Design the plate that closes one long side of a small indoor rover and ties its floor, cross members and corner brackets together. Measure x from mid-length and z from the ground; everything is mirrored fore and aft. The outer face lies 100 mm from the centre plane, and wheels turn outside it.

M4 screws enter from outside: floor at (55, 58) and (136, 58), cross members at (70, 153) and (51, 146), corner brackets at (105, 153) and (156, 71). The end covers lie on the plate's edge along (150.6, 50), (169, 68.4), (169, 114.5), (114.6, 161). Between the cross members, inside x = 61, nothing supports the top edge.

A round bearing housing, 27.5 mm across, passes through at x = 100 and travels from z = 73.5 to 86. Expect 25 N downward from the payload and up to 220 N lengthwise from a knock. We need 600 a year.

The plate is a large flat panel with holes in one plane, so I cut it by laser from 1.2 mm DC01 steel, which is three times as stiff as aluminium of the same thickness. At 600 a year no press tool is worth buying.

The ends follow the covers' line, so that the covers rest on the edge. Each bearing housing gets an upright slot, 31 wide and 43.5 tall. That leaves 1.75 mm round the housing at both ends of its travel, and 8 mm of plate below the slot.

The top edge is free between the cross members. There I fold a lip inward, 126 mm long and 12 wide, so that the panel doesn't flap or buckle when it is pushed from the end. It is the only bend. Twelve 4.5 mm holes take the M4 screws. The outline is broken by 0.3 mm, because hands lift the rover here and powder coat is thin on a sharp edge.

The part in CadQuery (millimetres):

```python
"""Side plate, drawn lying on its outer face: x from mid-length, y up from the ground (the brief's z), z into the rover."""

import math
import cadquery as cq

SIDES = (-1, 1)
THIN = 1.0
STEEL = 1.2
EDGE_BREAK = 0.3  # brushed onto the outlines of the large panels
CLEAR = {2.5: 2.9, 3: 3.4, 4: 4.5}
TOP = 162
BOTTOM = 50
COVER_X = 90  # inner edge of a cover's top strip
SLOPE_X = 115
NOSE_X = 170
CHIN_X = 152
NOSE_TOP = 115
NOSE_LOW = 68
COVER_LINE = [(CHIN_X, BOTTOM), (NOSE_X, NOSE_LOW), (NOSE_X, NOSE_TOP), (SLOPE_X, TOP), (COVER_X, TOP)]
RIM_Z = TOP - THIN  # top edge of the side plates
CROSS_SCREWS = [(70, 153), (51, 146)]  # x, z on the side plates
CORNER_SCREWS = [(105, 153), (156, 71)]
FLOOR_SCREWS = [(55, 58), (136, 58)]
LIP_X = 63
LIP_W = 12
HUB_SLOT = 31
WHEEL_R = 76
AXLE_X = 100
BUMP = 10  # wheel travel up
DROOP = 2.5  # wheel travel down


def inset(points, t):
    """The line that runs t to the left of an open line of straights."""
    corners = [cq.Vector(*p) for p in points]
    lefts = [cq.Vector(0, 0, 1).cross((b - a).normalized()) for a, b in zip(corners, corners[1:])]
    pairs = zip(lefts[:1] + lefts, lefts + lefts[-1:])
    return [(p + (m + n) * (t / (1 + m.dot(n)))).toTuple()[:2] for p, (m, n) in zip(corners, pairs)]


def flange(y, length, t, reach, corner=2):
    """A flange folded up from the top edge, at y, of a sheet that lies on XY."""
    return (
        cq.Workplane("YZ", origin=(-length / 2, y, 0))
        .moveTo(-t, 0)
        .lineTo(0, 0)
        .tangentArcPoint((2 * t, 2 * t), relative=False)
        .lineTo(2 * t, reach)
        .lineTo(t, reach)
        .lineTo(t, 2 * t)
        .tangentArcPoint((0, t), relative=False)
        .lineTo(-t, t)
        .close()
        .extrude(length)
        .edges("|Y and >Z")
        .fillet(corner)
    )


def on_outline(edge):
    """Whether an edge runs round the folded panel, not through its thickness or along a bend."""
    along = edge.tangentAt(0.5)
    through = along.y if edge.Center().z > 2 * STEEL else along.z
    bend_line = abs(edge.Length() - 2 * LIP_X) < 0.001
    return abs(through) < 0.99 and not bend_line


def mirrored(points):
    return [(side * x, y) for side in SIDES for x, y in points]


rim = [(CHIN_X - THIN * math.sqrt(2), BOTTOM), *inset(COVER_LINE, THIN)[1:4]]
half = [*rim, (LIP_X + STEEL, RIM_Z), (LIP_X + STEEL, RIM_Z - 3 * STEEL), (LIP_X, RIM_Z - 3 * STEEL), (LIP_X, RIM_Z - 2 * STEEL)]

plate = (
    cq.Workplane("XY")
    .polyline(half + [(-x, z) for x, z in half[::-1]])
    .close()
    .extrude(STEEL)
    .edges("|Z")
    .filter(lambda e: abs(e.Center().x) > SLOPE_X - 2)
    .fillet(2)
    .union(flange(half[-1][1], 2 * LIP_X, STEEL, LIP_W))
)
plate = plate.edges().filter(on_outline).chamfer(EDGE_BREAK)

holes = (
    cq.Workplane("XY")
    .pushPoints(mirrored(CROSS_SCREWS + CORNER_SCREWS + FLOOR_SCREWS))
    .circle(CLEAR[4] / 2)
    .extrude(STEEL)
)
hub_slots = (
    cq.Workplane("XY")
    .pushPoints(mirrored([(AXLE_X, WHEEL_R + (BUMP - DROOP) / 2)]))
    .slot2D(BUMP + DROOP + HUB_SLOT, HUB_SLOT, 90)
    .extrude(STEEL)
)

result = plate.cut(holes).cut(hub_slots)
```
